Inside a controller cabinet, the supply and control electronics, about 1 kg, should be wired on the bench and then go in as one unit through a front opening 416 mm wide and 451 mm high, onto four M5 posts, 10.5 mm high, at 350 x 360 mm. From the centre of those posts (x right, y up), the unit carries a power supply at (-125, -25) with M4 threads at 66 x 110 mm, a terminal rail at (-125, 115) with holes 70 mm apart, and two upright wire ducts, centred at (-45, 0) and (145, 0), with holes 240 mm apart. Three boards sit at x = 50: 100 x 76 mm at y = 125, 120 x 100 at y = 10 and 110 x 76 at y = -105, each with holes 5 mm from its edges, the lower left one moved 12 mm right; everything must be earthed, and 200 are built a year.

One flat plate does the job, since its parts are light and its posts stand near the corners. I use 2 mm aluminium 5052, a stock sheet, cut by laser with every hole in the same pass, and leave it bare so that its screws earth it to the cabinet. I order it in millimetres, not by gauge: 14 gauge is 1.9 mm in steel, but in aluminium only 1.6 mm, 0.4 mm thinner than this plate.

At 380 x 390 mm it passes the opening with 18 mm to spare on each side, and keeps 12 mm of metal outside the post holes. Those are 6 mm for M5 screws, so the plate drops on without forcing.

Only 10.5 mm lies behind the plate, and nobody can hold a nut there. The rail and ducts therefore get holes for six pressed-in M4 nuts, and the boards get twelve for pressed-in M3 standoffs. The supply has its own threads, so it needs only four 4.5 mm clearance holes, screwed from behind on the bench. The moved board holes are repeated here, so a board fits one way only.

The part in FreeCAD (millimetres):

```python
"""Chassis plate."""

import FreeCAD as App
import Part
from FreeCAD import Vector

CHASSIS_T = 2  # stock aluminium sheet, ordered in millimetres
CLEAR = {3: 3.4, 4: 4.5, 5: 5.5, 6: 6.6, 8: 9}  # clearance holes, ISO 273
CLINCH = {3: 4.2, 4: 5.4}  # holes for self-clinching nuts
STANDOFF = {3: 4.2, 5: 7.1}  # holes for self-clinching standoffs
CHASSIS_W = 380
CHASSIS_H = 390
CHASSIS_PITCH = (350, 360)
SUPPLY_AT = (-125, -25)
SUPPLY_PITCH = (66, 110)
RAIL_AT = (-125, 115)
RAIL_PITCH = 70
DUCT_AT = ((-45, 0), (145, 0))
DUCT_PITCH = 240
BOARD_EDGE = 5
BOARD_KEY = 12
BOARDS = {"processor": ((50, 125), (100, 76)), "interface": ((50, 10), (120, 100)), "drive": ((50, -105), (110, 76))}  # place, size


def grid(pitch, counts=(2, 2), centre=(0, 0)):
    """The points of an even pattern about a centre."""
    return [(centre[0] + (i - (counts[0] - 1) / 2) * pitch[0], centre[1] + (j - (counts[1] - 1) / 2) * pitch[1]) for i in range(counts[0]) for j in range(counts[1])]


def pair_x(pitch, centre=(0, 0)):
    return grid((pitch, 0), (2, 1), centre)


def pair_y(pitch, centre=(0, 0)):
    return grid((0, pitch), (1, 2), centre)


def board_holes(name):
    """Four holes, one of them set in so that the board fits one way only."""
    width, height = BOARDS[name][1]
    (x, y), *others = grid((width - 2 * BOARD_EDGE, height - 2 * BOARD_EDGE))
    return [(x + BOARD_KEY, y), *others]


SUPPLY_SCREWS = grid(SUPPLY_PITCH, centre=SUPPLY_AT)
RAIL_SCREWS = pair_x(RAIL_PITCH, RAIL_AT)
DUCT_SCREWS = [p for at in DUCT_AT for p in pair_y(DUCT_PITCH, at)]
BOARD_POSTS = [(at[0] + x, at[1] + y) for name, (at, _) in BOARDS.items() for x, y in board_holes(name)]


def discs(d, z0, z1, points=((0, 0),)):
    return [Part.makeCylinder(d / 2, z1 - z0, Vector(x, y, z0)) for x, y in points]


def slab(width, height, radius, z0, z1):
    box = Part.makeBox(width, height, z1 - z0, Vector(-width / 2, -height / 2, z0))
    corners = [e for e in box.Edges if e.BoundBox.ZLength > (z1 - z0) / 2]
    return box.makeFillet(radius, corners)


plate = slab(CHASSIS_W, CHASSIS_H, 6, 0, CHASSIS_T)
holes = discs(6, 0, CHASSIS_T, grid(CHASSIS_PITCH))
holes += discs(CLEAR[4], 0, CHASSIS_T, SUPPLY_SCREWS)
holes += discs(CLINCH[4], 0, CHASSIS_T, RAIL_SCREWS + DUCT_SCREWS)
holes += discs(STANDOFF[3], 0, CHASSIS_T, BOARD_POSTS)

result = plate.cut(holes)
Part.show(result)
```
